- Couples the first stage of a telescopic actuator to the middle one of three nested lift tubes, so that this tube travels at half speed.
- Datum: the actuator's axis, at the top of the stage's 58 mm flange.
- The flange has two M5 threads, 7 mm deep, 23 mm either side of the axis. A 28 mm rod passes through the middle.
- The middle tube is 144.2 mm wide inside, with walls of 4.9 mm. A 10.2 mm hole in each side wall lies 6 mm above the flange. The tube is lowered over this part during assembly. Guide pads are then screwed flat onto its outside and cover most of each hole, so nothing may stand out there.
- The part reaches the tube through slots 44 mm wide.
- Load: up to 1 kN along the axis, either way, estimated from guide friction.
- 300 a year.

The tube has to drop over the part and then be carried by it. So I make a plain bar, shorter than the tube is wide, and let screw heads bridge the gap. At 140 mm it clears the walls by 2.1 mm a side, and a 1 mm chamfer on its upper ends leads the tube on. An M6 screw in each end puts its 10 mm head into the wall's hole, where it works as a pin.

The heads set the bar's length. On a 142 mm bar the 6 mm high heads would end 71 + 6 = 77 mm from the axis, flush with the tube's outside and with no room under the guide pads. A bar sawn a little long, or screwed on off centre, would push a pad out and make the lift bind. A length 0.5 mm over, all of it at one end, and 0.25 mm of play round the M5 screws add up to 0.75 mm. At 140 mm each head lies 1 mm deep, which covers that, and still bears on 3.9 mm of the wall.

A 40 x 12 mm flat bar in 6061-T6 is sawn to length; only its holes, threads and chamfers are machined. It has 2 mm of room either side in the slots.

The weakest section is at the 30 mm hole for the rod, where 10 mm of width remain. With 500 N at each end, 51 mm beyond the M5 screws, the stress there is 25,500 / 240 = 106 MPa, under half the yield strength. The M5 heads are sunk 5.5 mm.

The model, in CadQuery:

```python
"""Crosshead."""

import cadquery as cq

SPINDLE_END = 28
CROSSHEAD_L = 140  # the heads of the screws in its ends lie 1 deep in the tube's walls, clear of the guide pads
CROSSHEAD_W = 40
CROSSHEAD_T = 12
CROSSHEAD_LEAD = 1
CROSSHEAD_SCREW = 23
BOTH = (-1, 1)
PITCH = {2: 0.4, 3: 0.5, 4: 0.7, 5: 0.8, 6: 1, 8: 1.25, 10: 1.5, 12: 1.75}


def tapped(face, d, depth):
    """A blind hole is drilled three pitches deeper than its thread."""
    pitch = PITCH[d]
    return face.cboreHole(d - pitch, d, depth, depth + 3 * pitch)


p = (
    cq.Workplane("XY")
    .box(CROSSHEAD_W, CROSSHEAD_L, CROSSHEAD_T, centered=(True, True, False))
    .edges("|X").edges(">Z")
    .chamfer(CROSSHEAD_LEAD)
    .faces(">Z").workplane(origin=(0, 0, CROSSHEAD_T))
    .hole(SPINDLE_END + 2)
    .faces(">Z").workplane(origin=(0, 0, CROSSHEAD_T))
    .pushPoints([(0, s * CROSSHEAD_SCREW) for s in BOTH])
    .cboreHole(5.5, 10, 5.5)
)
for end in ("<Y", ">Y"):
    p = tapped(p.faces(end).workplane(origin=(0, 0, CROSSHEAD_T / 2)), 6, 14)

result = p
```
